Forty times a year we need the roof and one end wall of a vented hydraulic tank.

Measure from the middle of the tank's floor, z upward. The two side walls have their inner faces at x ±142. The opposite end wall has its outer face at y −220 and ends at z 577. Your part closes the end at y +220, where it stands on the floor, and the top, whose upper face is at z 580.

A return filter sits on the roof at x 0, y −110. Its body is 80 mm in diameter and hangs through the roof; its mounting ring is 150 mm outside with an 84 mm bore. The filter weighs 2 kg.

Oil stands up to 490 mm deep, which is 4.2 kPa at the floor. All seams must be oil-tight, so fewer seams are welcome.

Roof and end wall meet along an edge that would otherwise need an oil-tight weld. I fold both from one laser-cut sheet of S235, so that edge is a bend.

The sheet is 3 mm thick and 284 mm wide, which fits between the side walls. The roof runs 440 mm, far enough to lie on top of the opposite end wall, and the folded leg drops 580 mm to the floor. The bend has 3 mm inside radius and 6 mm outside.

At the foot of the end wall the oil presses with 4.2 kPa over a 284 mm span. Held at both edges, the sheet sees 0.0042 × 284² / (2 × 3²) = 19 MPa, so it needs no ribs.

The filter hole is 84 mm, the same as its ring's bore. It leaves 2 mm round the filter's body, and the 150 mm ring covers the roof for 33 mm all round.

CAD program (build123d, mm):

```python
"""Tank shell. Lid and one end, drawn upside down."""

import math
from build123d import *

TANK = (290, 440, 580)
TANK_T = 3
FILTER_Y = -110


def outline(points, mode=Mode.ADD):
    """A polygon; a corner with a third number is rounded by it."""
    corners = [p[:2] for p in points]
    turn = sum(a[0] * b[1] - a[1] * b[0] for a, b in zip(corners, corners[1:] + corners[:1]))
    face = Face(Wire.make_polygon(corners if turn > 0 else corners[::-1]))
    for x, y, radius in (p for p in points if len(p) > 2):
        face = face.fillet_2d(radius, [face.vertices().sort_by_distance((x, y, 0))[0]])
    add(face, mode=mode)


def post(d, z, places=((0, 0),), mode=Mode.ADD):
    """Cylinders between two heights at each place."""
    with Locations(*places):
        with Locations((0, 0, sum(z) / 2)):
            Cylinder(d / 2, abs(z[1] - z[0]), mode=mode)


def bent(points, thickness, radius):
    """The section of a folded sheet whose outer face runs through points; the metal lies to the left of their way."""
    ways = [(Vector(*b) - Vector(*a)).normalized() for a, b in zip(points, points[1:])]
    left = [Vector(-w.Y, w.X) for w in ways]
    mitres = [left[0], *[(a + b) / (1 + a.dot(b)) for a, b in zip(left, left[1:])], left[-1]]
    inner = [tuple(Vector(*p) + m * thickness)[:2] for p, m in zip(points, mitres)]
    turns = [0, *[math.copysign(1, a.cross(b).Z) for a, b in zip(ways, ways[1:])], 0]
    corner = lambda p, turn, side: (*p, radius + thickness * (turn == side)) if turn else p
    outline([corner(p, t, 1) for p, t in zip(points, turns)] + [corner(p, t, -1) for p, t in zip(inner[::-1], turns[::-1])])


half = TANK[1] / 2
with BuildPart() as shell:
    with BuildSketch(Plane.YZ):
        bent([(-half, 0), (half, 0), (half, TANK[2])], TANK_T, TANK_T)
    extrude(amount=TANK[0] / 2 - TANK_T, both=True)
    post(84, (0, TANK_T), [(0, FILTER_Y)], Mode.SUBTRACT)

result = shell.part
```
